The welded steel stand of an outdoor circuit breaker has its legs in pairs, one in front and one behind. This member ties each pair together at one to three levels.

- It spans the 620 mm between the facing edges of two legs. These edges are 6 mm thick and lie in one upright plane.
- At four places, a 2 mm floor sheet comes from one side and rests on it, 6 mm above its underside.
- At three places a linkage beam, 150 mm wide, crosses on top of it. The beam's underside is 63 mm above the member's underside, and its edge is 5 mm from the rear leg.
- Through its levers, a spring pulls that beam lengthwise with 9 kN (15.8 kN × 85/150). Three members share this, so each takes 3 kN square to its length.
- It stands in rain and condensation at −25 to +40 °C.
- 1,600 are needed a year, eight in each stand.

The member needs a ledge for the floor and an upright edge for the beam, and an angle section gives both. I saw it from 63 × 63 × 6 mm angle in S235, which welds readily to the legs. It is painted with the frame.

The ends are cut square at 620 mm, so each upright flange meets the 6 mm edge of its leg in line. The level flange carries the floor on its upper face, and the upright one reaches the beam at 63 mm.

The beam's sideways pull sets the wall. It bends the upright flange about its root: 3 kN × 57 mm = 171 N m. Over the 150 mm under the beam, a 6 mm wall sees 171,000/(150 × 6²/6) = 190 MPa, below the steel's 235. A 5 mm wall would see about 280 MPa and yield. The leg close beside the beam takes part of the load, which this sum leaves out.

There are no holes, so one piece serves all eight places.

CAD program (FreeCAD, mm):

```python
"""Cross rail, drawn standing on end: its length runs along Z, and its underside is the plane Y = 0."""

import FreeCAD as App
import Part
from FreeCAD import Vector

HALF_DEPTH = 380
LEG, RAIL, ANGLE_WALL = 70, 63, 6
OPENING_Y = HALF_DEPTH - LEG

size = RAIL
length = 2 * OPENING_Y
wall = ANGLE_WALL

points = [(0, 0), (size, 0), (size, wall), (wall, wall), (wall, size), (0, size)]
outline = Part.makePolygon([Vector(x, y, 0) for x, y in points + points[:1]])
piece = Part.Face(outline).extrude(Vector(0, 0, length))

result = piece
Part.show(result)
```
